- Carries the roller with which a pallet truck's tiller presses down the pump plunger.
- Datum: the roller's middle.
- Roller: turns on two plain bushes of 12 bore, from 6.3 to 21.3 mm on either side.
- Tiller foot: two steel walls, from 22.4 to 27.2 mm on either side, each with a reamed hole of 11.906 mm.
- Load: 9 kN at the end of a stroke, about 12 strokes per lift.
- The pin must not turn or creep in the walls. The pump's ears stand 29 mm from the middle, so nothing may reach that far.
- 3,000 a year.

There are less than 2 mm between the foot and the pump's ears, too little for a clip or a head. The pin is therefore plain and held by its fit alone. At 11.96 mm with its plating it runs freely in the 12 mm bushes, yet is 0.05 mm too large for the holes in the walls. One diameter does both jobs and needs no shoulder.

Each wall takes 4.5 kN, 11 mm outside the middle of the bush. That is 50 Nm, or about 300 MPa. I choose 42CrMo4, bought quenched and tempered, which stays well below yield.

The pin is turned from bar and black zinc plated. It is 55.4 mm long, which puts each end 0.5 mm outside its wall, and the 0.8 mm chamfers start it in the holes.

CAD program (CadQuery, mm):

```python
"""Roller pin."""

import cadquery as cq

PLATE_5 = 4.76
RUN = 0.04  # play of a running fit, taken off the shaft
PLATING = 0.008  # black zinc on shafts, axles and pins
SHAFT_UNDER = RUN + 2 * PLATING  # they are cut this far under their bores
CAM_PIN = 12
STEM_WIDTH = 44.45
FOOT_INSIDE = STEM_WIDTH / 2 + 0.2
LEAD = 0.8

FOOT_HALF = FOOT_INSIDE + PLATE_5

result = (
    cq.Workplane("XY")
    .circle((CAM_PIN - SHAFT_UNDER) / 2)
    .extrude(FOOT_HALF + 0.5, both=True)
    .faces("|Z")
    .edges()
    .chamfer(LEAD)
)
```
